A small robot's welded chassis has a gap in its floor for a rolling rear axle beam. This part closes the floor behind that gap. Datum: robot's centre, x sideways, y rearwards, z up from the ground.

- Underside at z 30.
- It meets a skirt with inner faces at x ±240.1 and y 375.1, and inside corners of radius 50.1.
- A 7.94 mm bulkhead stands on it, front face at y 296.5. Nothing may reach ahead of that face.
- Two 3.04 mm webs, centred on x ±78.5, stand on it. Each has a 24 mm tab pointing down at y 340.
- Swivelling wheels sweep 75 mm round x ±160, y 272, roll included.
- On x 0, a 23 mm clip at y 306 and a set screw at y 300.5 are fitted from below.
- The bulkhead carries up to 1.9 kN into the webs; this part ties its foot.
- One welder, no large fixtures; 300 a year.

The part is flat and has to find its own place for the welder, so it is laser cut from 3.04 mm S355. Slots of 24.2 × 3.24 mm take the webs' tabs with 0.2 mm of play and locate it without a fixture. Its outline follows the skirt's inner face, ready for the weld, and its front edge is flush with the bulkhead.

Each wheel bay has a radius of 77 mm, 2 mm beyond the sweep. That leaves a strip only 7 mm wide beside the skirt at the front edge, which is acceptable because the skirt is welded along it. Behind the bays, 26 mm of plate remains.

A notch 50 mm wide runs back to y 325. The clip and set screw can then be reached from below, with 13.5 mm beside the clip on each side.

The model, in CadQuery:

```python
"""Tail plate. The part of the robot's floor that lies behind y 296.5."""

import cadquery as cq

SHEET = 1.9
PLATE = 3.04
TAB, TAB_PLAY = 24, 0.2  # the chassis plates lock into each other before they are welded
WIDTH, LENGTH, CORNER = 500, 770, 60
Z_FLOOR = 30
SKIRT_INSET = 8
SPINE_X = 77
CASTER_X = 160
CASTER_Y = 272
SPINE_TAB_Y = 340
CASTER_WELL = 154
BUSH_COLLAR = 3
BEAM_WIDTH = 42
BEAM_FORK = BEAM_WIDTH + 2 * BUSH_COLLAR + 1  # between the rear bulkheads
PIN_WAY_Y, PIN_WAY = 215, (50, 220, 20)  # in the floor, for the beam's pin with its clip and set screws

CASTERS = [(a * CASTER_X, CASTER_Y) for a in (-1, 1)]

inset = SKIRT_INSET + SHEET
front = CASTER_Y + BEAM_FORK / 2
rear = LENGTH / 2 - inset

floor = (
    cq.Workplane("XY", origin=(0, front, Z_FLOOR))
    .box(WIDTH - 2 * inset, rear - front, PLATE, centered=(True, False, False))
    .edges("|Z and >Y")
    .fillet(CORNER - inset)
)

bottom = cq.Workplane("XY", origin=(0, 0, Z_FLOOR))
caster_wells = bottom.pushPoints(CASTERS).circle(CASTER_WELL / 2).extrude(PLATE)
mortises = (
    bottom.pushPoints([(s * (SPINE_X + PLATE / 2), SPINE_TAB_Y) for s in (-1, 1)])
    .rect(PLATE + TAB_PLAY, TAB + TAB_PLAY)
    .extrude(PLATE)
)
width, length, radius = PIN_WAY
pin_way = (
    bottom.center(0, PIN_WAY_Y)
    .rect(width, length)
    .extrude(PLATE)
    .edges("|Z")
    .fillet(radius)
)

result = floor.cut(caster_wells).cut(mortises).cut(pin_way)
```
